A fork carriage is lifted by one chain. Design the piece by which the chain pulls it; 400 a year.

Take the lift ram's upright axis as datum. The chain comes down 76 mm ahead of it, in the carriage's middle, and ends in an anchor with an M20 stud, which goes through your piece. A lock nut holds it from below.

The carriage offers two upright cheeks, whose inner faces are 66 mm either side of the middle, and a 25 mm front plate, 90 to 115 ahead. Your piece fits under that plate's lower edge, between the cheeks. The edge is bevelled from behind to 16 mm, 99 to 115 ahead, and has a notch in the middle, 64 mm wide and 18 high, for the stud's jam nut on top of your piece. The forks' shanks slide across the front plate's face, so nothing may pass 115.

The ram's widest part has a radius of 47.5 mm, and the carriage travels past it. It also passes the fixed plate that steadies the ram, which reaches 49 mm ahead of the axis. The chain pulls with 17.2 kN at full load, and 27 kN at the relief valve's pressure.

A thick plate lying flat between the cheeks takes the pull most directly. It is 132 mm wide, 63 deep and 25 thick, cut from S355 and welded to both cheeks and, on either side of the notch, to the front plate's lower edge.

I check it as a beam on the cheeks alone. At 27 kN the moment is 27 x 132 / 4 = 890 N m. Through the stud's hole 41 mm of depth are left, so the stress is about 210 MPa; at full load it is 133. The weld to the front plate lowers both.

The rear edge is 52 mm from the ram's axis, which leaves 4.5 mm to its widest part and 3 mm to the plate that steadies it. The front edge is level with the front plate's face.

A 22 mm hole gives the M20 stud room to line up with the chain. The corners have 5 mm radii.

CAD program (CadQuery, mm):

```python
"""Carriage lug.

x points ahead, from an origin 105 mm behind the ram's axis; z points up from the lug's underside.
"""

import cadquery as cq

CLEAR = {3: 3.4, 4: 4.5, 6: 6.6, 8: 9, 10: 11, 12: 13.5, 16: 17.5, 20: 22}  # clearance holes by thread
PULLEY_R = 76
SHELF_T = 25
AUX_RAM = 105
CARRIAGE_T = 25
SMALL_STUB_L = 41
AUX_RAIL = (120, 50, 15)
AUX_HALF = 150
AUX_CHEEK_Y = AUX_HALF - AUX_RAIL[2] - SMALL_STUB_L - 3
APRON = (880, 407, 25)
APRON_X = 195
APRON_FACE = APRON_X + APRON[2]


lug = (
    cq.Workplane("XY", origin=(AUX_RAM + 52, 0, 0))
    .box(APRON_FACE - (AUX_RAM + 52), 2 * (AUX_CHEEK_Y - CARRIAGE_T), SHELF_T, centered=(False, True, False))
    .edges("|Z")
    .fillet(5)
    .faces(">Z")
    .workplane(origin=(AUX_RAM + PULLEY_R, 0, 0))
    .hole(CLEAR[20])
)

result = lug
```
